- One of two contacts through which a dock charges a robot vacuum: 19 V, up to 1 A. 120,000 a year.
- Datum: the front peg's axis and the top of the dock's base plate.
- Pegs: 1.85 mm across and 0.45 mm high, at 0 and 14 mm to the rear.
- Ribs hold the contact down from above, 0.4 mm over the plate, at 3 to 5 mm ahead and 9 to 11 mm behind.
- Robot's pad: 21 mm long, centred 42 mm ahead, 4.5 mm above the plate once docked.
- The contact rises through a slot 10 mm wide, from 6 to 50.5 mm ahead.
- The lead is soldered on 30 mm behind.
- Stroke 3 mm. The pair must push up with less than 3 N, or the robot's nose lifts. The robot slides on from the front.

Phosphor bronze is both spring and conductor, so one strip, 0.4 x 8 mm, runs from the solder joint to the pad. It is stamped and bent in one tool, then nickel plated against tarnish.

The arm is 34.5 mm long. At 3 mm of stroke it pushes with 3 x 110,000 x 0.043 x 3/34.5³ ≈ 1 N, 2 N for the pair. The stress is 1 x 34.5/0.213 = 162 MPa, far below what spring-hard bronze bears.

Its shape is drawn as pressed: it rises at 7 degrees from the knee to a rounded crown near the middle of the pad. The knee is bent about 5 degrees further when free. Ahead of the crown a toe falls at 30 degrees, so the arriving robot presses the contact down and doesn't catch it. Two 2 mm holes fit the pegs, and a third takes the lead.

The part in FreeCAD (millimetres):

```python
"""Dock contact. X points to the dock's rear, from an origin 158 mm ahead of the front peg's axis; z = 0 is the top of the base plate."""

import math
import FreeCAD as App
import Part
from FreeCAD import Vector

PAD_FACE = 7
DOCK_BASE_TOP = 2.5
CONTACT_T = 0.4
CONTACT_W = 8
CONTACT_PEGS = (158, 172)
CONTACT_KNEE = 151
CONTACT_TAIL = 192
CONTACT_BEND = 3


def polar(r, angle, about=(0, 0)):
    return about[0] + r * math.cos(math.radians(angle)), about[1] + r * math.sin(math.radians(angle))


def heading(a, b):
    return math.degrees(math.atan2(b[1] - a[1], b[0] - a[0]))


def outline(points):
    """A polygon in X and Z; a third number rounds that corner."""
    corners = [Vector(p[0], 0, p[1]) for p in points]
    starts, ends, arcs = [], [], []
    for i, corner in enumerate(corners):
        start = end = corner
        arc = None
        if len(points[i]) == 3:
            radius = points[i][2]
            back = (corners[i - 1] - corner).normalize()
            ahead = (corners[(i + 1) % len(corners)] - corner).normalize()
            half = back.getAngle(ahead) / 2
            start = corner + back * (radius / math.tan(half))
            end = corner + ahead * (radius / math.tan(half))
            middle = corner + (back + ahead).normalize() * (radius / math.sin(half) - radius)
            arc = Part.Arc(start, middle, end).toShape()
        starts.append(start)
        ends.append(end)
        arcs.append(arc)
    edges = []
    for arc, end, start in zip(arcs, ends, starts[1:] + starts[:1]):
        if arc:
            edges.append(arc)
        edges.append(Part.LineSegment(end, start).toShape())
    return Part.Face(Part.Wire(edges))


def bent_strip(line, t, r):
    """A strip t thick to the left of a line of corners, with bends of inside radius r."""
    ways = [heading(a, b) for a, b in zip(line, line[1:])]
    turns = [(b - a + 180) % 360 - 180 for a, b in zip(ways, ways[1:])]
    near = [(*corner, r + t * (turn > 0)) for corner, turn in zip(line[1:], turns)]
    far = [(*polar(t / math.cos(math.radians(turn / 2)), way + 90 + turn / 2, corner), r + t * (turn < 0)) for corner, way, turn in zip(line[1:], ways, turns)]
    return outline([line[0], *near, line[-1], polar(t, ways[-1] + 90, line[-1]), *far[::-1], polar(t, ways[0] + 90, line[0])])


def across(face, y0, y1):
    """An outline in X and Z, drawn out along Y."""
    return face.translated(Vector(0, y0, 0)).extrude(Vector(0, y1 - y0, 0))


def pin(at, d, z0, z1):
    return Part.makeCylinder(d / 2, z1 - z0, Vector(*at, z0))


CONTACT_RISE, CONTACT_FALL, CONTACT_TOE = 7, 30, 8


def contact_line():
    """Corners of the contact's underside, from its tail to its toe."""
    rounding = CONTACT_BEND * (math.cos(math.radians(CONTACT_FALL - CONTACT_RISE) / 2) / math.cos(math.radians(CONTACT_FALL + CONTACT_RISE) / 2) - 1)
    crown = PAD_FACE - CONTACT_T - DOCK_BASE_TOP + 0.04 + rounding
    apex = (CONTACT_KNEE - crown / math.tan(math.radians(CONTACT_RISE)), crown)
    return [(CONTACT_TAIL, 0), (CONTACT_KNEE, 0), apex, polar(CONTACT_TOE, 180 + CONTACT_FALL, apex)]


contact = across(bent_strip(contact_line()[::-1], CONTACT_T, CONTACT_BEND), -CONTACT_W / 2, CONTACT_W / 2)
contact = contact.cut([pin((x, 0), 2, -1, 1) for x in (*CONTACT_PEGS, CONTACT_TAIL - 4)])

result = contact
Part.show(result)
```
